This gear takes the drive off a pool robot's traction motor and passes it, at equal speed, to a second gear with 35 teeth of module 2, 20° pressure angle and 8 mm face, whose axis lies 70.3 mm away. Counting outward from the inner face of that gear, the motor's 8 mm stainless shaft ends at 18 mm and has a 3 mm cross hole at 13 mm for a pin 14 mm long. A shaft seal ends 2.6 mm inside the datum. It turns at 140 rpm both ways, with up to 1.95 N m, in pool water that carries sand. The yearly need is 20,000.

Equal speed means the same 35 teeth of module 2. At 1.95 N m the tooth force is 1.95 / 0.035 = 56 N, and the root stress 56 / (8 × 2 × 0.37) = 9 MPa. Moulded acetal carries that, and runs in water without grease.

The teeth are 0.15 mm thinner than standard. With the mating gear cut likewise and 0.3 mm of extra centre distance, backlash is about 0.5 mm, which gives sand somewhere to go.

The hub is 15 mm across and runs 18 mm along the shaft, to its end, so that the pin has material round it. The pin presses on about 3 mm of acetal at each side, at some 20 MPa.

The web is 2.8 mm thick, like the rim under the teeth, so that the gear cools evenly and stays round. Five holes pierce it. The bore is tightest in the middle and opens toward both ends, for cores from each side.

The model, in build123d:

```python
"""Gear."""

import math
from build123d import *

FINE_DRAFT = 0.6  # bores, ribs and deep walls
WEB_HOLES = 5
GEAR_M, GEAR_TEETH = 2, 35
FACE = 8
BACKLASH = 0.3
SHAFT_D, PIN = 8, 3
GEAR_HUB_D = 15
GEAR_HUB_L = 18
SIDE = Plane.YZ
PLAN = Plane.XY
CUT = Mode.SUBTRACT
X = (1, 0, 0)
CENTRE = (0, 0)


def slope(degrees):
    return math.tan(math.radians(degrees))


def outline(corners, grow=0):
    """A closed wire through corners (u, v) or (u, v, radius), moved outward by grow."""
    points = [Vector(*c[:2]) for c in corners]
    hand = math.copysign(1, sum(points[i - 1].cross(p).Z for i, p in enumerate(points)))
    bends = []
    for i, p in enumerate(points):
        a, b = (p - points[i - 1]).normalized(), (points[(i + 1) % len(points)] - p).normalized()
        turn = math.atan2(a.cross(b).Z, a.dot(b))
        p += Vector(a.Y + b.Y, -a.X - b.X) * (hand * grow / (1 + a.dot(b)))
        r = max(corners[i][2] + grow * math.copysign(1, turn * hand), 0.3) if len(corners[i]) > 2 else 0
        reach = r * math.tan(abs(turn) / 2)
        bends.append((p - a * reach, p + (b - a).normalized() * (r / math.cos(turn / 2) - r) if r else None, p + b * reach))
    edges = []
    for i, (start, middle, end) in enumerate(bends):
        edges.append(Edge.make_line(bends[i - 1][2], start))
        if middle is not None:
            edges.append(Edge.make_three_point_arc(start, middle, end))
    return Wire(edges)


def post(plane, at, d, start, end, draft=FINE_DRAFT):
    """A boss or hole of diameter d at start; draft narrows it toward end."""
    foot = Plane(plane.from_local_coords((*at, start)), plane.x_dir, plane.z_dir * math.copysign(1, end - start))
    height = abs(end - start)
    return Solid.make_cone(d / 2, d / 2 - height * slope(draft), height, foot) if draft else Solid.make_cylinder(d / 2, height, foot)


def meridian(plane, profile, at=(0, 0)):
    """A half section (radius, level[, corner radius]) to revolve about the plane's normal through at."""
    return Face(Plane(plane.from_local_coords((*at, 0)), plane.x_dir, -plane.y_dir) * outline(profile))


def teeth(module, count, tip, root, thinner):
    """The outline of an involute gear with a tooth on +u; tip and root count in modules."""
    pitch = module * count / 2
    base = pitch * math.cos(math.radians(20))
    def involute(r):
        angle = math.acos(min(base / r, 1))
        return math.degrees(math.tan(angle) - angle)
    def half(r):
        return math.degrees((math.pi * module / 2 - thinner) / (2 * pitch)) + involute(pitch) - involute(r)
    low, high = pitch - root * module, pitch + tip * module
    start = max(low, base)
    edges = []
    for k in range(count):
        a, step = 360 * k / count, 360 / count
        up, down = ([polar(r, a + side * half(r)) for r in (start, (start + high) / 2, high)] for side in (-1, 1))
        feet = polar(low, a - half(low)), polar(low, a + half(low))
        edges += [Edge.make_three_point_arc(*up), Edge.make_line(up[2], down[2]), Edge.make_three_point_arc(*down[::-1]), Edge.make_line(feet[1], polar(low, a + step - half(low)))]
        if low < start:
            edges += [Edge.make_line(feet[0], up[0]), Edge.make_line(down[0], feet[1])]
    return Face(Wire(edges))


def waisted(d, waist, *ends):
    """A bore that is drafted both ways from its waist."""
    return [post(SIDE, CENTRE, d, waist, end, -FINE_DRAFT) for end in ends]


root = GEAR_M * (GEAR_TEETH / 2 - 1.25)
with BuildPart() as gear:
    extrude(SIDE * teeth(GEAR_M, GEAR_TEETH, 1, 1.25, BACKLASH / 2), FACE, dir=X)
    add([post(SIDE, CENTRE, 2 * root - 5.6, face, FACE / 2 + side * 1.4, 2) for face, side in ((0, -1), (FACE, 1))], mode=CUT)
    revolve(meridian(SIDE, [(0, 0), (GEAR_HUB_D / 2 - 0.1, 0), (GEAR_HUB_D / 2, FACE / 2), (GEAR_HUB_D / 2 - 0.25, GEAR_HUB_L), (0, GEAR_HUB_L)]), Axis.X)
    with BuildSketch(SIDE):
        with PolarLocations(19, WEB_HOLES):
            Circle(5.5)
    extrude(amount=FACE, mode=CUT)
    add(waisted(SHAFT_D + 0.05, GEAR_HUB_L / 2, 0, GEAR_HUB_L), mode=CUT)
    add(post(PLAN, (GEAR_HUB_L - 5, 0), PIN, -12, 12, 0), mode=CUT)

result = gear.part
```
